The two outer channels of a stacker's mast need a cross-tie at the top that keeps them from swaying sideways. Datum: x from the steering axis toward the forks, y from the centre line, in mm.

- The channels' backs lie at x 205, y ±255 to ±300. Side plates run forward from them, with inner faces at y ±300, as far as x 90.
- An inner mast slides past between y ±250; its nearest face is at x 203.
- Two lift cylinders are held here by M10 screws at x 185, y ±152.
- Two plastic guide pads sit at x 184, y ±217, each on two M6 screws 18 apart.
- A sensor bracket takes M6 at x 112, y ±262 and x 140, y ±130.
- Cables pass at x 176, y -250, through a grommet for a 20 hole.
- Side load: 500 N from a raised pallet on a tilted floor.
- One per truck, 300 a year.

Channels and tie form a portal, and under a side load the tie bends about its flat side. Stiffness then grows with the cube of thickness: at 25 this plate is nine times as stiff as one of 12. It is S355, laser-cut, drilled and tapped, and powder-coated after welding.

It spans the full 600 between the side plates and runs from x 98 to the channels' backs at 205, so it can be welded to both. Between y ±255 its edge steps back to x 200, which leaves 3 to the sliding inner mast.

The thickness also gives every screw a full thread: M10 for the cylinders, M6 for the guide pads and the sensor bracket. The cable hole is 20, beside one channel and out of the inner mast's way.

CAD program (build123d, mm):

```python
"""Head plate."""

from build123d import *

SIDES = (-1, 1)
BULK_X, BULK_T = 188, 12
BACK_X = BULK_X + BULK_T
MAST_X = 260
MAST_HALF = 300
RAIL_D = 110
RAIL_W = 45
HEAD_PAD_AT = (184, 217)
HEAD_PAD_HOLES = 18
HEAD_T = 25
MAIN_Y = 152
MAIN_LUG_X = 185
RAIL_BACK = MAST_X - RAIL_D / 2
BRACKET_SCREWS = [(x, s * y) for x, y in ((112, 262), (140, 130)) for s in SIDES]
HEAD_WAY = (176, -250)  # cable way
CUT = Mode.SUBTRACT
ON_FLOOR = (Align.CENTER, Align.CENTER, Align.MIN)


def two(dx, dy, at=(0, 0)):
    return [(at[0] + s * dx / 2, at[1] + s * dy / 2) for s in SIDES]


def about_x(points):
    """An outline from its half on +y."""
    return [(x, -y, *r) for x, y, *r in points] + points[::-1]


def outline(points, plane=Plane.XY):
    """A closed sketch; a third number rounds that corner."""
    with BuildSketch(plane, mode=Mode.PRIVATE) as sketch:
        turn = sum(a[0] * b[1] - a[1] * b[0] for a, b in zip(points, points[1:] + points[:1]))
        Polygon(*[p[:2] for p in (points if turn > 0 else points[::-1])], align=None)
        for x, y, r in (p for p in points if len(p) == 3):
            fillet(sketch.vertices().sort_by_distance((x, y, 0))[0], r)
    return sketch.sketch


def rod(d, z0, z1, spots=((0, 0),), plane=Plane.XY, mode=Mode.ADD):
    with Locations(*[plane.location * Pos(x, y, z0) for x, y in spots]):
        Cylinder(d / 2, z1 - z0, align=ON_FLOOR, mode=mode)


def holes(d, z0, z1, spots=((0, 0),), plane=Plane.XY):
    rod(d, z0, z1, spots, plane, CUT)


HEAD_PADS = two(0, 2 * HEAD_PAD_AT[1], (HEAD_PAD_AT[0], 0))
PAD_SCREWS = [p for at in HEAD_PADS for p in two(0, HEAD_PAD_HOLES, at)]

inner = MAST_HALF - RAIL_W
with BuildPart() as plate:
    extrude(outline(about_x([(98, MAST_HALF), (RAIL_BACK, MAST_HALF), (RAIL_BACK, inner), (BACK_X, inner, 4)])), HEAD_T)
    holes(6, 0, HEAD_T, BRACKET_SCREWS + PAD_SCREWS)
    holes(10, 0, HEAD_T, two(0, 2 * MAIN_Y, (MAIN_LUG_X, 0)))
    holes(20, 0, HEAD_T, [HEAD_WAY])

result = plate.part
```
